- Visible conductor from a riveted terminal to a motor's solder tab, in a teaching toy.
- Datum: the terminal's axis and the face of the plastic that the strip lies on.
- Terminal: a 2.6 mm shank. The rivet stack leaves 0.3 mm for the strip.
- It lies in a groove 3.4 mm wide, which opens to 6.8 mm round the terminal.
- Tab: its near face is 19.85 mm from the axis. It is 2 mm wide, reaches 2 mm from the motor's back and stands square to the groove, in a window from 19 to 20.8 mm, which is 6 mm wide across the groove.
- The motor's back is 2 mm beyond the groove's floor, and must not be touched.
- The motor goes in after the strip is riveted, so the tab has to find its place blind. It is then soldered.
- Current: 0.7 A, 1.4 A at the start.
- 100,000 a year.

The tab arrives last and blind, so the strip must guide it. Its far end turns up through the window as a short leg that leans 10 degrees away from the tab. This opens a funnel for the tab, and at the bend 0.15 mm remains for solder.

The strip is stamped from 0.3 mm brass, as the rivet allows, and nickel plated to stay bright in view. At 3.2 mm wide it has 0.96 mm² of section. The starting current of 1.4 A is then only 1.5 A/mm², so heat is no concern, and the width gives the whole tab something to be soldered to.

A 6.4 mm eye with a 2.7 mm hole takes the shank. The leg is about 2 mm high overall, including the strip's thickness, and ends just short of the motor's back.

CAD program (OpenSCAD, mm):

```openscad
// Motor strip. Its eye lies on z = 0, and the plastic's face, the brief's datum, is on top of it at z = 0.3; the far end turns up through the plastic to the motor's tab.

$fn = 96;
eps = 0.01;

STRIP = 0.3;  // thickness of the brass
GRID = 28;
RIVET_HOLE = 2.7;
TAG_D = 6.4;
CONDUCTOR_W = 3.2;
CONDUCTOR_LEG = 2;
CONDUCTOR_BEND = 0.3;
CONDUCTOR_LEAN = 10;  // the leg leans back from the motor's tab, in degrees, which leads the tab in by 0.4
SOLDER_GAP = 0.15;
TERMINAL_X = 8;

CONDUCTOR_REACH = GRID - TERMINAL_X - STRIP / 2 - SOLDER_GAP;  // from the stud to the outside of the bend

outside = CONDUCTOR_BEND + STRIP;
knee = [CONDUCTOR_REACH - outside, outside];

// An eye for a stud's shank, with a tail along x.
module eyed_strip(width, reach) {
    difference() {
        linear_extrude(STRIP)
            offset(r = -0.4) offset(delta = 0.4) {
                circle(d = TAG_D);
                translate([0, -width / 2]) square([reach, width]);
            }
        translate([0, 0, -eps]) cylinder(d = RIVET_HOLE, h = STRIP + 2 * eps);
    }
}

// A point of the leg: r from the knee, and up along the leg, turned by a.
function leg_point(r, up, a) =
    knee + [r * cos(a) - up * sin(a), r * sin(a) + up * cos(a)];

// The bend and the leg, seen from the side.
module leg() {
    steps = 40;
    turn = 90 + CONDUCTOR_LEAN;
    polygon(concat(
        [[knee.x - 1, 0]],
        [for (i = [0:steps]) leg_point(outside, 0, -90 + turn * i / steps)],
        [for (r = [outside, CONDUCTOR_BEND]) leg_point(r, CONDUCTOR_LEG - outside, CONDUCTOR_LEAN)],
        [for (i = [0:steps]) leg_point(CONDUCTOR_BEND, 0, CONDUCTOR_LEAN - turn * i / steps)],
        [[knee.x - 1, STRIP]]
    ));
}

union() {
    eyed_strip(CONDUCTOR_W, knee.x - 0.5);
    rotate([90, 0, 0]) linear_extrude(CONDUCTOR_W, center = true) leg();
}
```
